Design the fixed half of a window latch, which carries a turning lever. Heights are from the pane's cabin face. Angles are seen from the cabin, with 0° to the right.

- Fixing: two 3.5 mm screws with 6.6 mm heads seated at height 7, 20 mm apart on a line 10 mm below the pivot. Under them 7 mm pins stand 3 mm out of the pane, with 12 mm rings whose tops are at 1.55. The rings hold a rubber strip on the pane, 33 x 13 mm and 1.25 mm thick, centred on the pins.
- Lever: a 14.1 mm hub ends at 10.4, and a 7 mm stem at 6.5. Two dogs on the hub, 15.9 mm across and 20° wide, reach down to 13.2. They stand at -33° and 147° when open, and turn 90° clockwise to shut. The lever's underside is at 24.3, with a 0.8 mm fillet round hub and dogs; from 11 mm out, the handle reaches down to 21.5.
- Two disc springs, 14 mm across and 1.4 mm high together, press on the hub's end. A 12 x 1 washer is screwed to the stem's end.
- Loads: 150 N toward the cabin, 15.5 mm off the pivot; on the handle, 60 mm out, 50 N toward the cabin or 100 N against a stop.
- Outdoors, 20,000 a year.

The lever's pull must reach the screws without passing through the springs. So the post has a web inside, 2.5 mm thick, from height 6.5 to 9. The springs stand on it, and the washer bears on its back in a 12.8 mm room.

The piece is moulded in PA6-GF30 and parted at the foot. The foot is 47 mm wide and 7 mm high, hollow, with 1.8 mm walls and a boss round each screw that bears on the ring.

The post is 18.5 mm across and ends at 23.5, which is 0.8 mm below the lever. Its bore is 14.3 mm, for 0.2 mm of play. Two 110° recesses in the bore let the dogs turn 90° and stop them at both ends. The wall round the recesses stays closed, 1.1 mm at its thinnest, and has to be load-tested.

At 100 N each dog pushes with 400 N on 10.3 x 0.7 mm, or 55 MPa, which this material carries.

The part in CadQuery (millimetres):

```python
"""Latch base."""

import cadquery as cq
from math import asin, cos, degrees, radians, sin, tan

DRAFT = 1
RUN = 0.3
SCREW_PITCH = 20
PANE_HOLE = 7.5
STRIP_T = 1.5
STRIP_SQUEEZE = 0.25
RING_T = 0.3
FOOT_H = 7
SCREW_HOLE = 3.8
FOOT_WALL, FOOT_ROOM, FOOT_BOSS = 1.8, 4.2, 10.2
LATCH_SCREWS = 10
BASE_W, BASE_BELOW, BASE_SHOULDER, BASE_PEAK = 47, 18.5, -3, 11
POST_D = 18.5  # behind the lever
POST_H, LEVER_FACE, LEVER_T = 23.5, 30.5, 6.2
POST_ROOM, WEB_FROM, WEB_T = 12.8, 6.5, 2.5
HUB_D = 14.1
HUB_PLAY = 0.2
STEM_D = 7
DOG_AT = -33
DOG_ANGLE = 20
DOG_D = 15.9
DOG_FLOOR = 13
LEVER_TURN = 90
LEVER_BACK = LEVER_FACE - LEVER_T
WEB_TOP = WEB_FROM + WEB_T


def rounded_outline(corners):
    """A polygon of (x, y, radius) corners."""
    points = [cq.Vector(x, y, 0) for x, y, _ in corners]
    sketch = cq.Workplane()
    for i, (_, _, radius) in enumerate(corners):
        corner = points[i]
        back = (points[i - 1] - corner).normalized()
        ahead = (points[(i + 1) % len(points)] - corner).normalized()
        angle = back.getAngle(ahead) / 2
        start = corner + back * (radius / tan(angle))
        middle = corner + (back + ahead).normalized() * (radius / sin(angle) - radius)
        end = corner + ahead * (radius / tan(angle))
        if i == 0:
            sketch = sketch.moveTo(start.x, start.y)
        else:
            sketch = sketch.lineTo(start.x, start.y)
        sketch = sketch.threePointArc((middle.x, middle.y), (end.x, end.y))
    return sketch.close().val()


def sector(z, radius, start, end, inset=0):
    """The outline of a sector at height z, with every side moved in by the inset."""

    def polar(r, angle):
        return r * cos(radians(angle)), r * sin(radians(angle))

    middle = (start + end) / 2
    rim = radius - inset
    turn = degrees(asin(inset / rim))
    return (
        cq.Workplane(origin=(0, 0, z))
        .moveTo(*polar(inset / sin(radians(end - start) / 2), middle))
        .lineTo(*polar(rim, start + turn))
        .threePointArc(polar(rim, middle), polar(rim, end - turn))
        .close()
        .val()
    )


def drafted(d, length):
    """A pin or cored hole of that mean diameter, which narrows upward by half the usual draft."""
    lean = length / 2 * tan(radians(DRAFT / 2))
    return cq.Workplane(obj=cq.Solid.makeCone(d / 2 + lean, d / 2 - lean, length))


def screw_pair(y, z=0):
    return cq.Workplane(origin=(0, y, z)).rarray(SCREW_PITCH, 1, 2, 1)


def foot(outline, height, edge, screws):
    """The hollow foot of a fitting: it stands on its rim, and a boss round each screw bears on the ring."""
    ring_top = STRIP_T - STRIP_SQUEEZE + RING_T
    shell = (
        cq.Workplane()
        .add(outline)
        .toPending()
        .extrude(height, taper=DRAFT)
        .faces(">Z")
        .edges()
        .fillet(edge)
    )
    room = (
        cq.Workplane()
        .add(outline)
        .toPending()
        .offset2D(-FOOT_WALL)
        .extrude(FOOT_ROOM, taper=DRAFT)
        .faces(">Z")
        .edges()
        .fillet(FOOT_WALL / 3)
    )
    bosses = (
        screw_pair(screws, ring_top)
        .circle(FOOT_BOSS / 2)
        .circle(PANE_HOLE / 2)
        .extrude(FOOT_ROOM - ring_top)
    )
    holes = screw_pair(screws).circle(SCREW_HOLE / 2).extrude(height)
    return shell.cut(room).union(bosses).cut(holes)


half, root = BASE_W / 2, FOOT_H - 1
outline = rounded_outline([
    (-half, -BASE_BELOW, 3),
    (half, -BASE_BELOW, 3),
    (half, BASE_SHOULDER, 4),
    (0, BASE_PEAK, POST_D / 2),
    (-half, BASE_SHOULDER, 4),
])
base = foot(outline, FOOT_H, 0.8, -LATCH_SCREWS)
base = base.union(drafted(POST_D, POST_H - root).translate((0, 0, root)))

# The lever's dogs run in two recesses of the bore, whose ends stop them, open and shut; the wall stays closed round them
dog_run = (
    (DOG_D + HUB_PLAY) / 2,
    DOG_AT - LEVER_TURN - DOG_ANGLE / 2,
    DOG_AT + DOG_ANGLE / 2,
)
dog_lean = (LEVER_BACK - DOG_FLOOR) * tan(radians(DRAFT / 2))
recess = cq.Workplane(
    obj=cq.Solid.makeLoft(
        [sector(LEVER_BACK, *dog_run), sector(DOG_FLOOR, *dog_run, inset=dog_lean)],
        True,
    )
)
base = base.cut(recess).cut(recess.rotate((0, 0, 0), (0, 0, 1), 180))

# A web across the post: the springs stand on it, and the keeper's pull draws the washer solidly against its back
hub_bore = (
    drafted(HUB_D + HUB_PLAY, POST_H - WEB_TOP)
    .rotate((0, 0, 0), (1, 0, 0), 180)
    .translate((0, 0, POST_H))
)
post_room = drafted(POST_ROOM, WEB_FROM - FOOT_ROOM).translate((0, 0, FOOT_ROOM))
stem_hole = cq.Workplane().circle((STEM_D + RUN) / 2).extrude(POST_H)
base = base.cut(hub_bore).cut(post_room).cut(stem_hole)

result = base
```
